- The hard cover of one steel link in a folding bike lock. It keeps steel off the bicycle's paint.
- Datum: the link's middle, x along it, z through its thickness.
- Steel: 5.5 mm thick, with round eyes 24 mm wide about x = ±72.5. It is 22 mm wide between x = ±37 and widens to 24 at ±42.
- At x = +72.5 a rivet end, 15.5 mm across and up to 1.2 mm proud of the steel, shows on the +z face, and a 21 mm ring turns on the -z face. At x = -72.5 the faces are swapped.
- Covered links fold past each other at a pitch of 8.6 mm.
- A soft pad is moulded over the middle afterwards, out to x = ±55, and needs a good hold.
- Knocks, rain, salt.
- Yearly need: 500,000.

PP is tough and cheap, and a soft TPE bonds to it. It is moulded straight over the steel, so nothing has to be fitted or glued.

At 8 mm thick, the jacket leaves 0.6 mm between folded links. It also stands 1.25 mm over the steel, just above the 1.2 mm rivet ends, so these stay below its face. The steel's edges get 2 mm, and the rims are rounded to 2.5 mm.

The eyes stay bare: a 16.5 mm opening round the rivet end, and 21.6 mm round the ring on the other face.

Under the pad the jacket doesn't stop altogether. A rail 1 mm thick runs along each edge of the steel and joins both ends into one piece. On each flat a point with 17° flanks reaches in from each end, to a round tip about 24 mm from the middle. This makes the seam much longer than a straight cut across, and gives the pad more to bond to.

The part in CadQuery (millimetres):

```python
"""Jacket. Each eye stays bare: for the rivet on one side, for the guard ring on the other."""

from math import radians, tan
import cadquery as cq

DRAFT = 1
BAR_T = 5.5
LINK = 145
JACKET_T = 8
JACKET_EDGE = 2.5
RAMP_FROM = 37
RAMP_TO = 42
SEAM = 55
END_R, WAIST_R = 14, 13  # half widths of a jacket
SEAM_ANGLE, SEAM_R, SEAM_STEP = 17, 6, 0.1  # the hard point on each flat, and the step at the pad's end
EDGE_WALL, RAIL_H = 2, 1  # plastic on the steel's edge, and the hard rail in it
RIVET_ROOM = 16.5
RING_ROOM = 21.6


def bar_outline(inset):
    """A bar along x, with a waist; both ends are round."""
    end, waist = END_R - inset, WAIST_R - inset
    return (
        cq.Workplane("XY")
        .moveTo(-LINK / 2, -end)
        .lineTo(-RAMP_TO, -end)
        .lineTo(-RAMP_FROM, -waist)
        .lineTo(RAMP_FROM, -waist)
        .lineTo(RAMP_TO, -end)
        .lineTo(LINK / 2, -end)
        .threePointArc((LINK / 2 + end, 0), (LINK / 2, end))
        .lineTo(RAMP_TO, end)
        .lineTo(RAMP_FROM, waist)
        .lineTo(-RAMP_FROM, waist)
        .lineTo(-RAMP_TO, end)
        .lineTo(-LINK / 2, end)
        .threePointArc((-LINK / 2 - end, 0), (-LINK / 2, -end))
        .close()
    )


def sheath():
    """All the plastic round a bar, hard or soft."""
    form = bar_outline(0).extrude(JACKET_T / 2, both=True)
    form = form.faces("|Z").edges().fillet(JACKET_EDGE)
    return form.cut(bar_outline(EDGE_WALL).extrude(BAR_T / 2, both=True))


def pad_zone():
    """Where the sheath is soft: the waist, less a hard point on each flat and a hard rail along each edge."""
    slope, half = tan(radians(SEAM_ANGLE)), END_R - SEAM_STEP
    tip = (SEAM - half / slope, 0)
    outline = (
        cq.Sketch()
        .polygon([tip, (SEAM + 1 / slope, -half - 1), (SEAM + 1 / slope, half + 1), tip])
        .vertices("<X")
        .fillet(SEAM_R)
    )
    point = cq.Workplane("XY").placeSketch(outline).extrude(JACKET_T, both=True, taper=DRAFT)
    return (
        cq.Workplane("XY")
        .box(2 * SEAM, 3 * END_R, 2 * JACKET_T)
        .cut(point)
        .cut(point.rotate((0, 0, 0), (0, 0, 1), 180))
        .cut(bar_outline(EDGE_WALL - RAIL_H).extrude(BAR_T / 2, both=True))
    )


jacket = sheath().cut(pad_zone())
for end in (1, -1):
    for way, d in ((end, RIVET_ROOM), (-end, RING_ROOM)):
        room = cq.Workplane("XY", origin=(end * LINK / 2, 0, 0)).circle(d / 2).extrude(way * JACKET_T)
        jacket = jacket.cut(room)

result = jacket
```
